This pinion joins the first and second reductions of a micro servo and turns loose on a fixed pin.

- Pin: hardened, 1.0 across. Datum: the pinion's lower end, z up along the pin, mm.
- Carries a 28-tooth wheel from z 0.15 to 0.95. The wheel's bore is 1.8 with seven keyways, 0.55 wide, reaching 2.2 across.
- Drives a wheel of 31 teeth, module 0.3, 20°, shift -0.55, axis 5.7 away, face z 1.3 to 2.3.
- Thrust faces: a plastic boss at z -0.05; the next gear's end, 1.7 across, at z 2.55.
- Torque at stall 5.2 mN m; free speed up to 6,500 rpm, both ways.
- Grease only at assembly, no later service.
- Yearly need: 300,000.

Centres of 5.7 mm at module 0.3 make 38 teeth in all, so this pinion has seven. A shift of +0.55 matches the wheel and limits undercut.

It is both gear and bearing. Phosphor bronze runs well on a hardened pin, and the tooth load is only 5.2 mN m / 1.05 mm = 5 N, so no hardened steel is needed. The bore is reamed to 1.02 mm, for 0.02 mm of running play, and leaves 0.33 mm under the roots.

The teeth are hobbed from end to end. Over the lowest 0.95 mm the blank is turned to 2.21 mm, so the shortened teeth themselves key the carried wheel, and the full 2.93 mm teeth above form its shoulder. The seat starts with a 0.1 mm lead-in. Below the wheel 0.15 mm stands out as the thrust face. The length of 2.5 mm covers the driven wheel and leaves 0.05 mm to the gear above.

The model, in FreeCAD:

```python
"""Pinion 1."""

from math import acos, asin, cos, degrees, pi, radians, sin, tan
import FreeCAD as App
import Part
from FreeCAD import Vector

MODULE, PRESSURE_ANGLE = 0.3, 20
SHIFT, TIP_CUT = 0.55, 0.1  # pinions shifted out and topped
BACKLASH = 0.02  # off each gear's teeth, so that they run free on moulded centres
PINION_ROOT_R = 0.1  # fillets at the teeth's roots
FAST_PINION = 7  # teeth: motor pinion and pinion 1
UPPER_SEAM = 16.4
PLAY = 0.1
RUNNING_PLAY = 0.02
THRUST_H = 0.2
END_PLAY, FILM = 0.25, 0.05  # each stack's float between deck and cover, and the share of it under each gear
GEAR_GAP = END_PLAY + PLAY  # air between wheels: they stay apart when one stack floats up and the other down
STACK_Z = UPPER_SEAM + THRUST_H + FILM
FACE_1 = 0.8
FACE_2 = 1
STUB = 0.15  # pinions 1 and 3 stand out under their wheels as thrust faces
WHEEL_1_Z = STACK_Z + STUB
WHEEL_2_Z = WHEEL_1_Z + FACE_1 + GEAR_GAP
WHEEL_3_Z = WHEEL_2_Z + FACE_2 + GEAR_GAP + FILM
PINION_3_Z = WHEEL_3_Z - STUB
PINION_1_L = PINION_3_Z - FILM - STACK_Z
FAST_SEAT = 2.2
SEAT_PRESS = 0.01
EDGE_BREAK = 0.1
PIN_D = 1
PIN_BORE = PIN_D + RUNNING_PLAY


def polar(radius, angle):
    return Vector(radius * cos(radians(angle)), radius * sin(radians(angle)), 0)


def tip_d(teeth):
    return MODULE * (teeth + 2 + 2 * SHIFT) - TIP_CUT


def gear_outline(teeth):
    """Involute spur gear with a tooth on +x."""
    angle = radians(PRESSURE_ANGLE)
    pitch_r = MODULE * teeth / 2
    base_r, tip_r, root_r = pitch_r * cos(angle), tip_d(teeth) / 2, pitch_r - MODULE * (1.25 - SHIFT)
    thickness = MODULE * (pi / 2 + 2 * SHIFT * tan(angle)) - BACKLASH

    def half_angle(r):
        roll = acos(min(1, base_r / r))
        return degrees(thickness / (2 * pitch_r) + tan(angle) - angle - tan(roll) + roll)

    radii = [base_r + (tip_r - base_r) * (k / 4) ** 1.5 for k in range(5)]
    # each root fillet touches the root circle and the radial foot of the tooth
    fillet_centre_r = root_r + PINION_ROOT_R
    fillet_angle = degrees(asin(PINION_ROOT_R / fillet_centre_r))
    foot_r = fillet_centre_r * cos(radians(fillet_angle))
    foot_angle = half_angle(base_r)
    root_angle = foot_angle + fillet_angle
    tip_angle = half_angle(tip_r)
    pitch = 360 / teeth

    def tooth_side(middle, side):
        """Root fillet, radial foot and flank, from the root out to the tip."""
        root = polar(root_r, middle + side * root_angle)
        foot = polar(foot_r, middle + side * foot_angle)
        centre = polar(fillet_centre_r, middle + side * root_angle)
        inward = (foot - centre + root - centre).normalize()
        flank = Part.BSplineCurve()
        flank.interpolate([polar(r, middle + side * half_angle(r)) for r in radii])
        return [
            Part.Arc(root, centre + inward * PINION_ROOT_R, foot).toShape(),
            Part.LineSegment(foot, polar(base_r, middle + side * foot_angle)).toShape(),
            flank.toShape(),
        ]

    edges = []
    for k in range(teeth):
        middle = k * pitch
        edges += tooth_side(middle, -1)
        edges.append(Part.Arc(polar(tip_r, middle - tip_angle), polar(tip_r, middle),
                              polar(tip_r, middle + tip_angle)).toShape())
        edges += reversed(tooth_side(middle, 1))
        edges.append(Part.Arc(polar(root_r, middle + root_angle), polar(root_r, middle + pitch / 2),
                              polar(root_r, middle + pitch - root_angle)).toShape())
    return Part.Face(Part.Wire(edges))


def seat_profile(teeth, seat, start, end, length):
    """(radius, z) along a pinion's blank: lead-in, the wheel's seat, the shoulder and the full teeth."""
    seat_r, tip_r = (seat + SEAT_PRESS) / 2, tip_d(teeth) / 2
    return [(seat_r - EDGE_BREAK, start), (seat_r, start + EDGE_BREAK), (seat_r, end), (tip_r, end), (tip_r, length)]


PINION_1_BLANK = seat_profile(FAST_PINION, FAST_SEAT, 0, STUB + FACE_1, PINION_1_L)
teeth = FAST_PINION
blank = PINION_1_BLANK
bore = PIN_BORE

outline, length = gear_outline(teeth), blank[-1][1]
part = outline.extrude(Vector(0, 0, length))

# drawn on -x, so that the seam of the turned faces falls in a gap between teeth
profile = blank[:-2] + [(tip_d(teeth), blank[-2][1]), (tip_d(teeth), 0)]
points = [Vector(-r, 0, z) for r, z in profile]
turned = Part.Face(Part.makePolygon(points + points[:1])).revolve(Vector(0, 0, 0), Vector(0, 0, 1), 360)
part = part.cut(turned)

part = part.cut(Part.makeCylinder(bore / 2, length))

result = part
Part.show(result)
```
